Each side of the robot's head needs an ear that holds a loudspeaker, lets its sound out and keeps fingers off the cone.

The head has a flat round seat, 82 mm across, with a 66 mm hole through its 2.4 mm wall. Take the seat as z=0, with z pointing outward. The speaker is 40 mm across and 5.5 mm deep. It may be held only by its rim, 2.6 mm wide and 1.2 mm thick, and its cone needs free air in front.

From behind, a flat ring presses on the rim through foam that is 2 mm thick when squeezed. Two 2.2 × 9.5 mm thread-forming screws, 52 mm apart, draw the ring, 2 mm thick, against the back of your piece.

Nothing loads it but a curious finger. Two per robot makes ten a year.

One turned shape does both jobs: an 80 mm disc outside, and a 65.4 mm spigot through the head's hole. The disc is glued to its seat, so no screws show.

The speaker drops in from behind, into a 40.6 mm pocket, and its rim rests on a ledge at z=-2.4. Rim and squeezed foam take 3.2 mm, so the back face lies at z=-5.6, where the ring seats. The two 1.7 mm pilot holes are 8.1 mm deep and leave at least 1 mm of skin in front.

The grille is 2 mm thick and stands 6.4 mm ahead of the ledge, clear of the cone. Its seven slots are 2.4 mm wide, too narrow for a finger. They open about 400 mm², some 42% of the area inside the rim.

Stepped rings give the face some relief. It is sintered in PA12, grille down.

The part in build123d (millimetres):

```python
"""Ear disc."""

from build123d import *

SIDES = (1, -1)
WALL = 2.4  # shells
GAP = 0.3  # between printed pieces
GLUE = 0.1  # bond line
LEAD = 0.5  # lead-in chamfers
PILOT = {2.2: 1.7, 2.9: 2.3}  # for thread-forming screws
TAP_DEPTH = 8.1
EYE_SCREWS = 58
EAR_HOLE, EAR_SCREWS = 66, 52
EAR = [(40, 0), (40, 1.5), (38, 3), (35, 3), (33.5, 2), (32, 2), (30, 4.5), (27, 4.5), (25.5, 3.5), (24, 3.5), (22, 6)]  # radius, height
EAR_PITCH, EAR_SLOT_W, EAR_SLOTS = 5, 2.4, (16, 24, 29, 33, 29, 24, 16)
SPEAKER_D = 40
SPEAKER_RIM = 2.6
SPEAKER_RIM_H = 0.7
CLAMP_T = 2
CUSHION_FITTED = 2
Z = Vector(0, 0, 1)


def facing(at, way, x_dir=None):
    """A place whose z points along way: for a screw, out of the work."""
    return Location(Plane(at, x_dir=x_dir, z_dir=way))


def sunk(places, depth):
    return [place * Pos(0, 0, -depth) for place in places]


SPEAKER_BACK = -WALL - SPEAKER_RIM_H - 0.5
EAR_BACK = SPEAKER_BACK - CUSHION_FITTED
CLAMP_SCREWS = {span: [facing((s * span / 2, 0, -CLAMP_T), -Z) for s in SIDES] for span in (EYE_SCREWS, EAR_SCREWS)}


def turned(profile):
    """A solid of revolution about z, from (radius, z) corners."""
    return Solid.revolve(Face(Wire.make_polygon([(r, 0, z) for r, z in profile])), 360, Axis.Z)


def bore(places, profile, mode=Mode.SUBTRACT):
    """A stepped hole at each place, from (diameter, z) corners."""
    tool = turned([(0, profile[0][1]), *((d / 2, z) for d, z in profile), (0, profile[-1][1])])
    add([place * tool for place in places], mode=mode)


def pilot_holes(places, size, depth):
    bore(places, [(PILOT[size], -depth), (PILOT[size], -LEAD), (PILOT[size] + LEAD, 0), (PILOT[size] + LEAD, GLUE)])


spigot, pocket, top = EAR_HOLE / 2 - GAP, SPEAKER_D / 2 + GAP, EAR[-1][1]
with BuildPart() as ear:
    with BuildSketch(Plane.XZ):
        Polygon((0, top), (0, top - 2), (SPEAKER_D / 2 - SPEAKER_RIM, top - 2), (SPEAKER_D / 2 - SPEAKER_RIM, -WALL), (pocket, -WALL), (pocket, EAR_BACK),
                (spigot - LEAD, EAR_BACK), (spigot, EAR_BACK + LEAD), (spigot, 0), *EAR, align=None)
    revolve(axis=Axis.Z)
    with BuildSketch():
        for k, length in enumerate(EAR_SLOTS):
            with Locations((0, (k - len(EAR_SLOTS) // 2) * EAR_PITCH)):
                SlotOverall(length, EAR_SLOT_W)
    extrude(amount=top, mode=Mode.SUBTRACT)
    pilot_holes([Pos(0, 0, EAR_BACK) * p for p in sunk(CLAMP_SCREWS[EAR_SCREWS], CLAMP_T)], 2.2, TAP_DEPTH)

result = ear.part
```
